A solenoid valve's armature slides 0.25 mm in a sleeve with only 0.15 mm of space all round, and must not rub in any attitude; this part centres its upper end, while a stronger spring centres the lower end and supplies the 2 N that shuts the valve. The rim rests on a ledge in the 316L sleeve, between diameters of 10.3 and 11.1 mm, and the middle on the armature's 4 mm hub, level with the ledge when shut and with a 2.5 mm vent hole to keep open. Inside the ledge there is 0.35 mm of room above and below; the force must be nil when shut and at most 0.5 N at full lift, in oxygen with ozone, for 1,000 valves a year.

Centring without adding much force calls for a thin flat disc on spiral arms: far wider than they are thick, the arms resist sideways movement and yield along the axis. It lies flat when the valve is shut, so it adds nothing to the closing force.

Thickness decides the rest. At 0.1 mm the estimated stiffness is 1.3 N/mm, to be tested, or 0.33 N at 0.25 mm of lift. Stiffness grows with the cube of thickness, so 0.2 mm would give 2.6 N, far over the limit. The disc is cut from 0.1 mm alloy 625 strip, rolled to spring temper; the alloy resists ozone and takes spot welds at rim and hub.

Three slots 0.35 mm wide start 2.08 mm from the axis, just outside the hub, and sweep 230° to lengthen the arms. The 10.9 mm outside diameter leaves 0.3 mm of rim on the ledge, and the 2.5 mm hole matches the vent.

The model, in FreeCAD:

```python
"""Guide spring. Centres the armature's upper end; 1.3 N/mm, and flat when the valve is shut."""

from math import cos, radians, sin

import FreeCAD as App
import Part
from FreeCAD import Vector

CORE_DRILL = {2.5: 2.05, 3: 2.5, 4: 3.3}
SLOT_SWEEP = 230
GUIDE_T = 0.1
GUIDE_D = 10.9
GUIDE_SLOT_W = 0.35
GUIDE_RADII = (2.25, 4.5)
Z = Vector(0, 0, 1)


def polar(r, angle):
    return Vector(r * cos(radians(angle)), r * sin(radians(angle)), 0)


def shifted(points, centre, distance):
    """Points moved away from the centre of their arc."""
    return [p + (p - centre).normalize() * distance for p in points]


d = GUIDE_D
hole = CORE_DRILL[3]
radii = GUIDE_RADII
slot_w = GUIDE_SLOT_W
thickness = GUIDE_T

inner, outer = radii
spiral = [polar(inner + (outer - inner) * share, SLOT_SWEEP * share) for share in (0, 0.25, 0.5, 1)]

# Centre line of the slot: an arc through three points, then one tangent to it
start = spiral[:3]
start_centre = Part.Circle(*start).Center
joint, end = spiral[2:]
chord = end - joint
normal = (start_centre - joint).normalize()
radius = chord.dot(chord) / (2 * normal.dot(chord))
end_centre = joint + normal * radius
middle = end_centre + ((joint + end) * 0.5 - end_centre).normalize() * radius
finish = [joint, middle, end]

# Slot outline, with round ends
r = slot_w / 2
out_1 = shifted(start, start_centre, r)
out_2 = shifted(finish, end_centre, r)
in_1 = shifted(start, start_centre, -r)
in_2 = shifted(finish, end_centre, -r)
start_tip = spiral[0] - Z.cross(spiral[0] - start_centre).normalize() * r
end_tip = end + Z.cross(end - end_centre).normalize() * r
outline = [
    out_1,
    out_2,
    (out_2[2], end_tip, in_2[2]),
    in_2[::-1],
    in_1[::-1],
    (in_1[0], start_tip, out_1[0]),
]
slot_wire = Part.Wire([Part.Arc(*points).toShape() for points in outline])
slot = Part.Face(slot_wire).extrude(Vector(0, 0, thickness))

disc = Part.makeCylinder(d / 2, thickness)
cuts = [Part.makeCylinder(hole / 2, thickness)]
cuts += [slot.rotated(Vector(0, 0, 0), Z, angle) for angle in (0, 120, 240)]

result = disc.cut(cuts)
Part.show(result)
```
